When a robot's first axis overruns, this part turns with the arm and pushes a sliding stop in the base. It hangs under the flat face of a reducer ring, 490 mm across, which may be drilled on a 458 mm circle at 0°, ±20° and ±40°, between its own screws. Inside that face a round shoulder, 420 mm across, stands 33 mm down. The stop's finger begins 270 mm from the axis and must be met there at 0° with up to 90 kN sideways, from either side. The finger slides straight while the part swings, so by the end of the buffer's stroke the part stands about 16° askew to it. Fixed iron lies beyond 308 mm radius and 39 mm below the ring's face. The part also holds an upright gauge cartridge, thread M10, 257 mm from the axis and 30° clockwise from 0° as seen from above, seated 12 mm below that face. It works in damp factory air. Output is 2,000 robots a year, with one on each.

The part is an arc with a thick tip and a small ear, so it is sand-cast in 42CrMo4 and milled only on its seats. Quenching and tempering to 32 HRC gives the strength. This steel rusts in damp air, so the part is painted.

The tip is 30 mm wide, reaches 302 mm from the axis and swells to 44 mm in height, which spreads the blow on the finger. Where the arm narrows to 30 mm it is about 34 mm high. The askew finger bears on the tip's rounded corner, 294 mm from the axis. The push stays square to the finger, so its lever at the narrow place is 23 mm, and 90 kN gives 2.1 kNm / 5,100 mm³ = 410 MPa. Its share along the arm, 25 kN, adds 25 MPa. The sum, about 435 MPa, is still well below this steel's yield.

Three M12 screws hold the arc to the ring. Friction alone would not carry 90 kN, so two 16 mm holes at ±20° take spring pins. Direct push and twist together load the worse pin with about 69 kN, so the pins must be the heavy kind to ISO 8752, which shear at about 85 kN. Slotted pins still grip if the quench has moved a hole slightly.

The ear is faced and tapped M10 for the cartridge.

The part in build123d (millimetres):

```python
"""Stop nose, built upside down: the origin lies on the robot's axis at the ring's face, +X runs to the tip and +Z points down."""

import math
from functools import cache
from typing import NamedTuple
from build123d import *

PITCH = {3: 0.5, 4: 0.7, 5: 0.8, 6: 1, 8: 1.25, 10: 1.5, 12: 1.75, 14: 1.5, 16: 2, 18: 1.5, 20: 2.5, 24: 3, 27: 2}
CLEAR = {3: 3.4, 4: 4.5, 5: 5.5, 6: 6.6, 8: 9, 10: 11, 12: 13.5, 16: 17.5, 20: 22, 24: 26}
HEAD = {3: (5.5, 2.5), 4: (7, 3), 5: (8.5, 4), 6: (10, 5), 8: (13, 6), 10: (16, 8), 12: (18, 10), 16: (24, 14)}
WAYS = {"+X": (1, 0, 0), "-X": (-1, 0, 0), "+Y": (0, 1, 0), "-Y": (0, -1, 0), "+Z": (0, 0, 1), "-Z": (0, 0, -1)}


def facing(way, x=0, y=0, z=0):
    """The plane through a point that looks along one of the six ways."""
    return Plane((x, y, z), x_dir=(0, 1, 0) if "X" in way else (1, 0, 0), z_dir=WAYS[way])


def polar(radius, angle):
    return radius * math.cos(math.radians(angle)), radius * math.sin(math.radians(angle))


def radial(radius, angle, y):
    """The plane that lies so far round a Y axis and looks away from it."""
    x, z = polar(radius, angle)
    return Plane((x, y, z), x_dir=(0, 1, 0), z_dir=(x, 0, z))


def solid(profile):
    """Closes an outer profile on its axis."""
    return [(0, profile[0][1]), *profile, (0, profile[-1][1])]


def ring(inside, outside, start, end, edge=0):
    """The profile of a ring or disc with chamfered edges."""
    if not edge:
        return [(inside, start), (outside, start), (outside, end), (inside, end)]
    outer = [(outside - 2 * edge, start), (outside, start + edge), (outside, end - edge), (outside - 2 * edge, end)]
    return outer + bored(inside, start, end, edge) if inside else solid(outer)


def bored(d, start, end, edge=0.5):
    """The way back through a chamfered bore, which closes an outer profile."""
    return [(d + 2 * edge, end), (d, end - edge), (d, start + edge), (d + 2 * edge, start)]


class Seat(NamedTuple):
    """A machined face (a diameter, or length and width) with bores (diameter, depth) in it."""
    plane: Plane
    face: object = 0
    bores: tuple = ()
    over: float = 8


class Holes(NamedTuple):
    """Like holes; tap is the depth of their thread, sink the diameter and depth of a counterbore."""
    plane: Plane
    spots: tuple
    d: float
    depth: float
    tap: float = 0
    sink: tuple = ()


class Reamed(Holes):
    """Holes for pins, reamed H7."""


def tapped(plane, d, reach, spots=((0, 0),)):
    return Holes(plane, spots, d, math.ceil(reach + 5 * PITCH[d]), math.ceil(reach + 2 * PITCH[d]))


class Screws(NamedTuple):
    """Like screws in the face that they draw a piece against; the plane looks toward their heads."""
    plane: Plane
    spots: tuple
    d: int
    length: int
    grip: float

    def tapped(self, plane=None):
        return tapped(plane or self.plane, self.d, self.length - self.grip, self.spots)

    def cleared(self, plane=Plane.XY, sink=0):
        counterbore = (HEAD[self.d][0] + 2, sink) if sink else ()
        return Holes(plane.offset(self.grip + sink), self.spots, CLEAR[self.d], self.grip + sink, 0, counterbore)


class Reducer(NamedTuple):
    """Diameters, and heights from the output face. The input has a gear, a stem, a bore and two ends."""
    carrier: int
    nose: int
    rim: int
    body: int
    flange: tuple
    length: int
    cranks: int
    gear: int
    stem: int
    bore: int
    ends: tuple
    ratio: float
    grams: int


LINK_LENGTH = 1150
DRAFT = 2
LEAD_IN = 0.8
REDUCER = {
    "A1": Reducer(360, 420, 490, 400, (43, 123), 135, 250, 130, 126, 92, (100, 157), 61.2, 118000),
    "A2": Reducer(290, 340, 400, 344, (24, 44), 125, 180, 40, 45, 32, (-34, 146), 267, 72000),
    "A3": Reducer(230, 276, 335, 282, (24, 44), 105, 150, 40, 45, 32, (84, 238), 252, 40000),
    "A4": Reducer(170, 200, 238, 196, (35, 73), 85, 120, 62, 55, 44, (68, 140), 85, 15000),
    "A5": Reducer(140, 172, 208, 172, (26, 43), 62, 84, 32, 20, 0, (-29, 76), 92, 10000),
    "A6": Reducer(124, 148, 184, 150, (22, 40), 52, 72, 28, 20, 0, (42, 84), 154, 6500),
}
NOSE_TIP, NOSE_WIDTH, NOSE_BULB, NOSE_ARC = 302, 30, 44, 44
NOSE_SCREWS = Screws(facing("-Z", z=268), tuple(polar(229, angle) for angle in (-40, 0, 40)), 12, 40, 22)
NOSE_PINS = Reamed(facing("-Z"), tuple(polar(229, angle) for angle in (-20, 20)), 16, NOSE_SCREWS.grip + 3)
CHEEK_RING = 54
FLANGE_D = 160
GAUGE_REACH = 27
CARTRIDGES = {"A1": facing("+Z", *polar(257, -30), 256), "A2": facing("-Y", 158, -131, -158), "A3": facing("-Y", 0, -215, LINK_LENGTH + 178),
              "A4": facing("+X", -219, -96), "A5": radial(103, 32, CHEEK_RING), "A6": facing("+Y", 205, FLANGE_D / 2 + GAUGE_REACH)}


def outline(corners, plane=Plane.XY, radius=0):
    """A sketch through corners (u, v) or (u, v, radius)."""
    with BuildSketch(plane) as sketch:
        with BuildLine():
            Polyline([c[:2] for c in corners], close=True)
        make_face()
        for u, v, *own in corners:
            if r := own[0] if own else radius:
                fillet(sketch.vertices().sort_by_distance((u, v, 0))[0], r)
    return sketch.sketch


def oblong(length, width, x=0, y=0):
    return [(x + a * length / 2, y + b * width / 2) for a, b in ((-1, -1), (1, -1), (1, 1), (-1, 1))]


def prism(corners, height, plane=Plane.XY, radius=0, taper=0, mode=Mode.ADD):
    face = outline(corners, plane, radius).face()
    upright = face if face.normal_at().dot(plane.z_dir) > 0 else -face
    return extrude(upright, height, taper=taper, mode=mode)


def turned(profile, plane=Plane.XY, mode=Mode.ADD):
    """Revolves corners (diameter, z) or (diameter, z, radius) about the plane's normal."""
    half = Plane(plane.origin, x_dir=plane.x_dir, z_dir=-plane.y_dir)
    return revolve(outline([(d / 2, *rest) for d, *rest in profile], half), Axis(plane.origin, plane.z_dir), mode=mode)


def boss(d, height, plane, mode=Mode.ADD, over=0, edge=3):
    """A drafted round boss whose top lies over the plane and whose foot lies so far below it."""
    return turned(solid([(d + 2 * (height + over) * math.tan(math.radians(DRAFT)), -height), (d, over, edge)]), plane, mode)


def machine(features):
    """Cuts seats and holes."""
    for feature in features:
        if isinstance(feature, Holes):
            drill(feature)
            continue
        plane, face, bores, over = feature
        if isinstance(face, tuple):
            prism(oblong(*face), over, plane, 10, mode=Mode.SUBTRACT)
        elif face:
            turned(ring(0, face, 0, over), plane, Mode.SUBTRACT)
        if bores:
            mouth, profile, top = bores[0][0] + 2 * LEAD_IN, [], -LEAD_IN
            for d, depth in bores:
                profile += [(d, top), (d, -depth)]
                top = -depth
            turned(solid([(mouth, 1), (mouth, 0), *profile]), plane, Mode.SUBTRACT)


def drill(holes):
    plane, spots, d, depth, tap, sink = holes
    profile = [(d, 0), (d, -tap), (d - PITCH[d], -tap), (d - PITCH[d], -depth)] if 0 < tap < depth else [(d, 0), (d, -depth)]
    if sink:
        profile[:1] = [(sink[0], 0), (sink[0], -sink[1]), (d, -sink[1])]
    cutter = turned(solid(profile), mode=Mode.PRIVATE)
    add([plane * Pos(*spot) * cutter for spot in spots], mode=Mode.SUBTRACT)


def cartridge_seat(plane, lug, over=8):
    return Seat(plane, 24, over=over), Holes(plane, ((0, 0),), 10, lug, lug)


NOSE_EAR = Plane(NOSE_SCREWS.plane.location.inverse() * CARTRIDGES["A1"].location)
NOSE_CUTS = (Seat(facing("-Z", 196), (116, 380), over=13), *cartridge_seat(NOSE_EAR, 13, 13), NOSE_PINS, Holes(facing("-Z"), NOSE_SCREWS.spots, CLEAR[NOSE_SCREWS.d], NOSE_PINS.depth),
             *(Seat(facing("+Z", *spot, NOSE_SCREWS.grip), 24) for spot in NOSE_SCREWS.spots))


@cache
def nose_skin():
    middle, half, bulb = NOSE_SCREWS.grip / 2, NOSE_WIDTH / 2, NOSE_TIP - NOSE_BULB / 2
    with BuildPart() as side:
        Box(2 * bulb, 400, NOSE_SCREWS.grip + 6)
        with Locations((bulb, 0)):
            Cylinder(NOSE_BULB / 2, 100, rotation=(90, 0, 0))
    inner, outer, lean = REDUCER["A1"].nose + 6, REDUCER["A1"].rim + 8, NOSE_BULB * math.tan(math.radians(DRAFT))
    parting = Plane.XY.offset(middle)
    with BuildPart() as skin:
        turned([(inner, 0), (outer, 0), (outer - lean, NOSE_BULB / 2), (inner + lean, NOSE_BULB / 2)], parting)
        prism([(0, 0), polar(400, -NOSE_ARC), polar(400, NOSE_ARC)], NOSE_BULB, parting, 0, DRAFT, Mode.INTERSECT)
        prism([(236, -44), (266, -half, 20), (NOSE_TIP + 1, -half, 12), (NOSE_TIP + 1, half, 12), (266, half, 20), (236, 44)], NOSE_BULB, parting, 0, DRAFT)
        boss(19, NOSE_BULB / 2, facing("+Z", NOSE_EAR.origin.X, NOSE_EAR.origin.Y, middle + NOSE_BULB / 2))
        mirror(about=parting)
        add(Pos(0, 0, middle) * side.part, mode=Mode.INTERSECT)
    return skin.part


with BuildPart() as nose:
    add(nose_skin())
    machine(NOSE_CUTS)

result = nose.part
```
